A track adjuster works by grease pumped between a fixed rod and this piece. It also holds a preloaded recoil spring together.

Distances run forward from its rear face:
- Rod: 39.9 mm across, enters from behind, reaches 90 mm in and up to 145 mm when slackened. A 40 × 48 × 6 mm wiper guards the mouth.
- A plate 12 mm thick with a 68 mm bore sits from 14 to 26 mm and takes the spring's rear end. The spring is 75 mm inside.
- The spring's front seat has a 25 mm hole. Its rear face stands at 330 mm, and must be stopped after 38 mm of travel.
- A yoke's front face lies at 389 mm, for an M24 × 2 castle nut with a 5 mm pin, 22.5 mm further on.
- Spring force: 30 kN set, 48 kN at the stop.
- Mud. 600 a year.

One turned piece in C45 can be cylinder, spring stop and tie bolt, so no joint between them has to carry the force.

The bore is 40 mm and 148 mm deep, 3 mm more than the rod ever needs. At the stop the grease reaches 48,000 / 1,257 = 38 MPa. With 67.5 mm outside, the wall sees about 80 MPa of hoop stress, and the barrel still clears the spring by 3.7 mm. An 80 mm head, 14 mm thick, backs the spring's plate, which is pressed on a 68.08 mm seat.

Ahead of the bore nothing needs that diameter. The barrel narrows through a cone to 44 mm, which saves about 2 kg, and ends at 292 mm. There the spring's front seat lands after its 38 mm.

From there a 24 mm stud runs on to 422 mm. Its weakest place is the thread's 21 mm runout groove: 30,000 / 346 = 87 MPa.

The model, in build123d:

```python
"""Grease cylinder."""

from collections import namedtuple
from math import radians, tan
from build123d import *

Drilling = namedtuple("Drilling", "at along d depth tap ream seat sink flat", defaults=(None, False, None, None, False))
BACK = (0, -1, 0)
DRILL_POINT, LEAD_IN, REAM_STOCK, REAM_RUN_ON = 118, 0.5, 0.3, 1
PRESS = 0.04
M24_FINE = (24, 2)
YOKE_BAR = 30
RECOIL_SET = 314
RECOIL = 38
SEAT_T = 12
SEAT_PILOT = 10
SEAT_BOSS = 7
BARREL_D, BARREL_HEAD, BARREL_HEAD_LENGTH, BARREL_DEPTH, STUD_THREAD, STUD_OVER = 68, 80, 14, 148, 44, 33
BARREL_NECK, BARREL_FLOOR, BARREL_CONE = 44, 8, 12  # ahead of its bore the barrel narrows to the recoil's stop
ROD_D = 40
WIPER = (40, 48, 6)
SPRING_Z = BARREL_HEAD_LENGTH + SEAT_T
SEAT_Z = SPRING_Z + RECOIL_SET
BARREL_NOSE = SEAT_Z - SEAT_PILOT - RECOIL
SEAT_END = SEAT_Z + SEAT_T + SEAT_BOSS
CASTLE_Z = SEAT_END + YOKE_BAR
NUT_PIN = 5
NUT_PIN_Z = CASTLE_Z + 22.5
CYLINDER_HOLES = [Drilling((0, M24_FINE[0] / 2, NUT_PIN_Z), BACK, NUT_PIN, M24_FINE[0] + 1)]


def chamfered(outline):
    """The (radius, z) corners of a turned outline, which is given as (diameter, z) or (diameter, z, chamfer)."""
    points, corners = [Vector(p[0] / 2, p[1]) for p in outline], []
    for k, (here, given) in enumerate(zip(points, outline)):
        if len(given) > 2:
            corners += [here + (other - here).normalized() * given[2] for other in (points[k - 1], points[(k + 1) % len(points)])]
        else:
            corners.append(here)
    return [(p.X, p.Y) for p in corners]


def half_section(outline):
    with BuildSketch(Plane.XZ) as section:
        with BuildLine():
            Polyline(*chamfered(outline), close=True)
        make_face()
    return section.sketch


def groove(d, root, z, width):
    """The four corners of a groove, in rising z."""
    return [(d, z), (root, z), (root, z + width), (d, z + width)]


def drilled(holes):
    """What the drills, taps and reamers take away. Threads are plain, at the major diameter."""
    cutters = []
    for h in holes:
        top, wall = 0, []
        if h.seat:
            wall, top = [(h.seat[0], 0), (h.seat[0], h.seat[1])], h.seat[1]
        mouth = h.tap[0] if h.tap else h.d
        sink = h.sink or (mouth + 2 * LEAD_IN if (h.tap or h.ream) and not h.seat else mouth)
        wall += [(sink, top), (mouth, top + (sink - mouth) / 2)] if sink > mouth else [(mouth, top)]
        if h.tap:
            wall += [(mouth, h.tap[2]), (h.d, h.tap[2])]
        wall.append((h.d, h.depth))
        if h.ream:
            wall += [(h.d - REAM_STOCK, h.depth), (h.d - REAM_STOCK, h.depth + REAM_RUN_ON)]
        d, end = wall[-1]
        wall.append((0, end if h.flat else end + d / 2 / tan(radians(DRILL_POINT / 2))))
        with BuildPart() as cutter:
            revolve(half_section([(0, 0), *wall]), Axis.Z)
        cutters.append(Plane(h.at, z_dir=h.along) * cutter.part)
    return cutters


STUD_END = CASTLE_Z + STUD_OVER
GREASE_CYLINDER = [
    (BARREL_HEAD, 0, 1), (BARREL_HEAD, BARREL_HEAD_LENGTH, LEAD_IN), (BARREL_D + 2 * PRESS, BARREL_HEAD_LENGTH), (BARREL_D + 2 * PRESS, SPRING_Z + 2), (BARREL_D - 0.5, SPRING_Z + 4),
    (BARREL_D - 0.5, BARREL_DEPTH + BARREL_FLOOR), (BARREL_NECK, BARREL_DEPTH + BARREL_FLOOR + BARREL_CONE), (BARREL_NECK, BARREL_NOSE, 1), (M24_FINE[0], BARREL_NOSE),
    *groove(M24_FINE[0], M24_FINE[0] - 3, STUD_END - STUD_THREAD - 4, 4), (M24_FINE[0], STUD_END, 1.5), (0, STUD_END),
    (0, BARREL_DEPTH), (ROD_D, BARREL_DEPTH), (ROD_D, WIPER[2], 1), (WIPER[1], WIPER[2]), (WIPER[1], 0, LEAD_IN)]

with BuildPart() as cylinder:
    revolve(half_section(GREASE_CYLINDER), Axis.Z)
    add(drilled(CYLINDER_HOLES), mode=Mode.SUBTRACT)

result = cylinder.part
```
